A motorised tower for laboratory plates, carried by one person, stands on a shelf on 1.5 mm shims and needs a floor that bears its loaded weight of 22.1 kg, or 217 N. Measured back from the tower's front face and sideways from its centre line, the floor fits between side walls 95.25 mm apart and 218 mm deep; a 12.7 mm front upright and a 9.5 mm rear one stand on it, with M3 threads at ±40 mm, 6.35 and 211.8 mm back; and a circuit board of 80 × 90 mm sits on self-clinching standoffs, which need 4.2 mm holes at ±35 mm, 105 and 185 mm back, its underside 10 mm above the floor's underside. Water or 70% ethanol that misses the drip tray above must not reach the board, and the yearly need is 150.

The weight asks little of this plate: even if the front upright took all of it, the pressure under its foot would be 217 / (95.25 × 12.7) = 0.2 MPa. The screws set the thickness. Their heads must lie flush underneath, and an M3 countersink goes 1.7 mm deep. In 3.04 mm sheet that leaves a land of 1.4 mm; a 1.5 mm sheet would be cut right through.

It is laser-cut 5052-H32, left flat, drilled and powder coated. The plate weighs 0.17 kg; in steel it would be 0.5 kg, and someone has to carry the tower.

Four 6 mm drains lie at ±40 mm, 55.5 and 199 mm back, in front of and behind the board and not under it. Liquid runs out there onto the shelf, through the gap that the shims leave, while the board stands 7 mm above the floor's upper face.

The model, in CadQuery:

```python
"""Base plate."""

import cadquery as cq

DEPTH = 218
INNER = 95.25                               # between the side walls: 3 3/4 inch flat bar
SHEET = 3.04
SPINE_T = 12.7
PANEL_T = 9.525
SHAFT_Y, BAY = 136, 142                     # middle of the shaft; partition to rear panel
FRONT_Y = SHAFT_Y - BAY / 2
REAR_Y = SHAFT_Y + BAY / 2
PARTITION_Y = FRONT_Y - PANEL_T
BASE_SCREW_X = 40
BOARD_Y = 145
BOARD_HOLES = [(x, y) for x in (-35, 35) for y in (-40, 40)]
SIDES = (-1, 1)
SUNK_HEAD = 2.24                            # ISO 10642 head over thread diameter

BASE_HOLES = [(s * BASE_SCREW_X, y) for y in (SPINE_T / 2, REAR_Y + PANEL_T / 2) for s in SIDES]
STANDOFF_HOLES = [(x, BOARD_Y + y) for x, y in BOARD_HOLES]
DRAIN_HOLES = [(s * BASE_SCREW_X, y) for y in (PARTITION_Y, REAR_Y - 8) for s in SIDES]

# The underside, with y still towards the rear
UNDERSIDE = cq.Plane(origin=(0, 0, 0), xDir=(-1, 0, 0), normal=(0, 0, -1))

base = (
    cq.Workplane("XY")
    .box(INNER, DEPTH, SHEET, centered=(True, False, False))
    .edges("|Z")
    .fillet(1)
)

# Clearance holes for M3 countersunk screws, from below
base = (
    base.copyWorkplane(cq.Workplane(UNDERSIDE))
    .pushPoints(BASE_HOLES)
    .cskHole(3.4, SUNK_HEAD * 3, 90)
)

base = (
    base.faces(">Z").workplane(origin=(0, 0, 0))
    .pushPoints(STANDOFF_HOLES)
    .hole(4.2)
)
base = (
    base.faces(">Z").workplane(origin=(0, 0, 0))
    .pushPoints(DRAIN_HOLES)
    .hole(6)
)

result = base
```
